A lamp on a server's backplane has to show at the front of a drive tray, 190 mm away. This part brings the light there. Datum, mm: x tray centreline, y back of the front cage, z centre of the front window.

- Window: 2.4 square at x -49.9, z 0; the bezel's face is at y -26.5.
- Rail groove: x -52.9 to -51.6, 2.2 high, centred on z -0.4, from y 3 to 164. It is open inward; five fingers of the pan's wall, 6 wide and centred on y 12, 46, 80, 114 and 148, shut the pipe in. Behind y 158 it is open outward to x -53.7.
- Eye through the rail's foot: y 0 to 3, x -52.9 to -50.2, z -1.5 to 1.1.
- For holding: a window above the groove at y 128, 3.2 long and 1.4 high, widening to 4.6 long outside x -52.9.
- Pocket in the groove's lower side at y 68.75, 6 long and 0.4 deep.
- Lamp: 1 mm behind y 164, at x -52.6, z -0.4.

A second signal runs just below. We need 300,000 a year.

Clear polycarbonate, moulded in a polished cavity, so that light is kept in by total reflection along the whole length, except at the peg, where some leaks out.

The run is 1.2 x 2.0, which leaves 0.05 to 0.1 mm of play a side in the groove. At the lamp the inlet is 1.95 wide and tapers to 1.2 over 6 mm, to catch more light than the bare run would. Toward the front the pipe swells to a 2 mm square end, which stops 0.2 mm behind the bezel's face.

Between y 5 and -10 it moves 2.35 mm inward. That is a slant of only 9 degrees, with 15 mm corner radii, so little light is lost there.

A peg on the upper edge at y 128 fills the rail's window. Its head, 4.4 long, is formed by heat staking and keeps the peg in the window, which holds the pipe lengthwise. The program shows the head as staked, and so it would not pass the window: the mould must give a straight peg, 3 long, that reaches out to x -53.93 and so has the plastic for the head. The gate belongs on the lower edge, half-way along, where the pocket clears its stub and both ends stay polished.

The part in CadQuery (millimetres):

```python
"""Upper light pipe, with the head of its peg as staked, not as moulded."""

import cadquery as cq

SHEET = 0.6
INSIDE = 51  # half the room for a drive 101.6 wide (SFF-8301)
WALL_X = INSIDE + SHEET
DRIVE_END = 164
LEFT_RAIL = 53.7
PIPE = 2
PIPE_Z = 2.25
PIPE_X = -49.9
PIPE_PLAY = 0.1
PIPE_T, RUN_Z, GROOVE_X, INLET_Y, JOG = 1.2, 1.85, -52.9, 158, (5, -10)  # the pipes' run, which swells to the lens in the jog
PEG_Y, PEG_L, PEG_H, PEG_HEAD = 128, 3, 1.2, 4.4  # the pipes' pegs in the left rail's windows
FRONT = -26.5


def mirrored(half):
    """The whole outline, from its half at v > 0."""
    return half + [(u, -v) for u, v in reversed(half)]


PEG = mirrored([(-WALL_X - PIPE_PLAY, PEG_L / 2), (GROOVE_X, PEG_L / 2), (GROOVE_X, PEG_HEAD / 2), (PIPE_PLAY - LEFT_RAIL, PEG_HEAD / 2)])

left, right, tip = GROOVE_X + PIPE_PLAY / 2, GROOVE_X + PIPE_PLAY / 2 + PIPE_T, FRONT + 0.2
run = RUN_Z - PIPE_Z
middle = [(FRONT, 0), (JOG[1], 0), (0, run), (DRIVE_END, run)]

side = (
    cq.Workplane("YZ")
    .polyline([(y, z + edge * PIPE / 2) for edge in (-1, 1) for y, z in middle[::edge]])
    .close()
    .extrude(60, both=True)
)
peg = cq.Workplane("XY", origin=(0, PEG_Y, run + PIPE / 2)).polyline(PEG).close().extrude(PEG_H)

pipe = (
    cq.Workplane("XY", origin=(0, 0, -PIPE))
    .polyline([
        (PIPE_X - PIPE / 2, tip),
        (PIPE_X + PIPE / 2, tip),
        (PIPE_X + PIPE / 2, JOG[1]),
        (right, JOG[0]),
        (right, DRIVE_END),
        (PIPE_PLAY - LEFT_RAIL, DRIVE_END),
        (left, INLET_Y),
        (left, JOG[0]),
        (PIPE_X - PIPE / 2, JOG[1]),
    ])
    .close()
    .extrude(2 * PIPE)
    .edges("|Z and <Y")
    .fillet(0.2)
    .edges("|Z")
    .edges(cq.selectors.BoxSelector((-60, JOG[1] - 1, -PIPE), (-40, JOG[0] + 1, PIPE)))
    .fillet(15)
    .intersect(side)
    .union(peg)
)

result = pipe
```
